One of three motors behind a robot's elbow drives its shaft through this pinion. Distances count forward from the motor's face. The motor's shaft is Ø22, with a shoulder at 5 mm, its end at 44 mm, a 6 × 6 × 32 key with its middle at 24 mm, and an M8 thread in the end. The mating wheel has 62 teeth of module 2.5, lies from 78 to 98 mm, and is 115 mm away between centres. Two other wheels turn on the same line as that one: Ø135 from 25 to 45 mm, and Ø147.5 from 51 to 71 mm. The pinion must come out past both, with its motor, through a Ø110 hole. Peak torque is about 45 N m, top speed 4,030 rpm, in an oil bath. The yearly number is 60.

The centres give the tooth count: 2 × 115 / 2.5 − 62 = 30. The tip circle is 80 mm. Past the Ø147.5 wheel there are 115 − 73.75 = 41.25 mm, so the pinion slides out with 1.25 mm to spare.

Its teeth lie well beyond the motor's shaft, so it has a long hub of Ø40 from the shaft's shoulder at 5 mm to 77 mm; this clears the larger wheel by 21 mm. The toothed part runs from 77 to 99 mm, 1 mm wider than the wheel at each end, so that small errors in position don't shorten the contact.

The Ø22 bore and its keyway go right through, which lets them be bored and broached in one pass. Over the keyway 6 mm of steel remain. A long M8 screw with a washer on the front face holds the pinion against the shoulder.

At 45 N m the teeth carry 45 / 0.0375 = 1.2 kN, at 16 m/s. I choose 16MnCr5, hobbed, case-hardened, and ground in the bore.

The model, in CadQuery:

```python
"""J4 pinion, about z, which points forward. The motor's face lies at z = -259, so the pinion runs from z = -254 to -160."""

import math
import cadquery as cq

MOTOR_FACE = -259
WRIST_MODULE = 2.5
WRIST_CENTRES = 115
WHEEL_TEETH = 62
PINION_TEETH = round(2 * WRIST_CENTRES / WRIST_MODULE) - WHEEL_TEETH
BACKLASH, PRESSURE_ANGLE = 0.16, 20  # the shop grinds no teeth, so they keep the backlash that hardening asks for

WHEEL_AT = (-181, -161)
PINION_BACK = MOTOR_FACE + 5
RIM_BACK, RIM_FRONT = WHEEL_AT[0] - 1, WHEEL_AT[1] + 1
HUB = 40
BORE = 22
KEY_WIDE, KEY_DEPTH = 6, 2.8  # DIN 6885: width, depth in hub
EDGE = 0.5


def polar(radius, angle):
    return radius * math.cos(math.radians(angle)), radius * math.sin(math.radians(angle))


def flank(module, teeth, backlash):
    """(radius, angle from the tooth's middle) up an involute flank."""
    alpha, pitch = math.radians(PRESSURE_ANGLE), module * teeth / 2
    base = pitch * math.cos(alpha)
    involute = lambda r: math.tan(math.acos(base / r)) - math.acos(base / r)
    low = math.hypot(base, pitch * math.sin(alpha) - module / math.sin(alpha))
    half = (math.pi * module / 2 - backlash / 2) / (2 * pitch) + involute(pitch)
    return [(r, math.degrees(half - involute(r))) for r in (low + (pitch + module - low) * t for t in (0, 0.12, 0.4, 0.7, 1))]


def tooth_gaps(module, teeth, z0, z1):
    """What the hob takes from a blank. A tooth stands on +x."""
    step, root = 360 / teeth, module * (teeth / 2 - 1.25)
    side = [(root + high * module, step / 2 - math.degrees(wide * module / root)) for high, wide in ((0, 0.22), (0.09, 0.39))] + flank(module, teeth, BACKLASH)
    foot, foot_angle = side[0]
    gaps = cq.Workplane("XY", origin=(0, 0, z0)).circle(root + 4 * module).moveTo(*polar(foot, -foot_angle))
    for k in range(teeth):
        rise = [polar(r, k * step - a) for r, a in side]
        fall = [polar(r, k * step + a) for r, a in reversed(side)]
        gaps = (
            gaps.spline(rise[1:], includeCurrent=True)
            .lineTo(*fall[0])
            .spline(fall[1:], includeCurrent=True)
            .threePointArc(polar(root, (k + 0.5) * step), polar(foot, (k + 1) * step - foot_angle))
        )
    return gaps.close().extrude(z1 - z0)


def tip(module, teeth):
    return module * (teeth + 2)


hub, rim, bore = HUB / 2, tip(WRIST_MODULE, PINION_TEETH) / 2, BORE / 2

# the turned blank, with a chamfer on each edge that stands out
blank = (
    cq.Workplane("XZ")
    .polyline([
        (bore + EDGE, PINION_BACK),
        (hub - EDGE, PINION_BACK),
        (hub, PINION_BACK + EDGE),
        (hub, RIM_BACK),
        (rim - EDGE, RIM_BACK),
        (rim, RIM_BACK + EDGE),
        (rim, RIM_FRONT - EDGE),
        (rim - EDGE, RIM_FRONT),
        (bore + EDGE, RIM_FRONT),
        (bore, RIM_FRONT - EDGE),
        (bore, PINION_BACK + EDGE),
    ])
    .close()
    .revolve(360, (0, 0, 0), (0, 1, 0))
)

keyway = cq.Workplane("XY", origin=(0, 0, PINION_BACK)).box(
    bore + KEY_DEPTH, KEY_WIDE, RIM_FRONT - PINION_BACK, centered=(False, True, False)
)

result = blank.cut(keyway).cut(tooth_gaps(WRIST_MODULE, PINION_TEETH, RIM_BACK - 0.5, RIM_FRONT + 0.5))
```
